Acid, base and feed drip into a culture vessel through three small tubes in one round fitting; you design the tube. With three per vessel, we need 900 a year.

Take heights from the vessel lid's top face. The fitting reaches from -10 to 5 mm. It has three vertical holes of 3.1 mm, 4.2 mm from its axis and 120 degrees apart, and the tubes are welded in. Each tube gets a silicone hose of 3 mm bore and about 6 mm outside, pushed on by hand, with up to 10 N of sideways pull at its end. Drops have to fall free and not creep along the lid's underside, which is level with the fitting's lower end. Flow is about 10 mL/min. The tubes see acid, alkali and steam at 121 °C.

At the fitting the tubes stand only 7.3 mm apart, too close for fingers to push on 6 mm hoses. So each tube leans outward by 20 degrees, and the free ends are 20 mm apart.

I bend it from 316L tube, 3 mm outside with a 0.8 mm wall, which enters the hose and can be welded to the fitting. But a 3 mm bore isn't stretched by a 3 mm tube, so a hose that is only pushed on could slip off and spill acid or alkali. So I hold each hose with a cable tie, 2.5 mm wide and fit for steam at 121 °C, drawn tight round it halfway up the upper straight, where the tubes stand 14 mm apart and leave room for it. The ties are bought, one for each tube, and every new hose gets a new tie. The bend radius is 10 mm, over three diameters, so the tube keeps its section.

The straight lower part is 24 mm long. It ends 4 mm below the fitting, where drops let go, and rises 5 mm above it before the bend. A further 20 mm of straight tube takes the hose and its tie.

A 10 N pull at the tip acts about 28 mm from the fitting: 280 / 2.5 = 112 MPa, below the 200 MPa yield of annealed 316L.

The part in FreeCAD (millimetres):

```python
"""Inlet tube. z = 0 is its lower end, 14 mm below the lid's top face."""

import FreeCAD as App
import Part
from FreeCAD import Vector
from math import cos, radians, sin

INLET_D = 3
INLET_WALL = 0.8
INLET_PATH = [24, (20, 10), 20]             # a cable tie holds the hose on the last straight


def polar(r, angle):
    return Vector(r * cos(radians(angle)), 0, r * sin(radians(angle)))


def bent(path, d, wall=0):
    """Rod or tube that starts up the z axis and bends toward x."""
    edges = []
    at, heading = Vector(), 90
    for move in path:
        if isinstance(move, tuple):
            angle, radius = move
            centre = at + polar(radius, heading - 90)
            middle = centre + polar(radius, heading + 90 - angle / 2)
            end = centre + polar(radius, heading + 90 - angle)
            edges.append(Part.Arc(at, middle, end).toShape())
            heading -= angle
        else:
            end = at + polar(move, heading)
            edges.append(Part.LineSegment(at, end).toShape())
        at = end
    line = Part.Wire(edges)

    def rod(r):
        section = Part.Wire([Part.makeCircle(r)])
        return line.makePipeShell([section], True, False)

    if wall:
        return rod(d / 2).cut(rod(d / 2 - wall))
    return rod(d / 2)


result = bent(INLET_PATH, INLET_D, INLET_WALL)
Part.show(result)
```
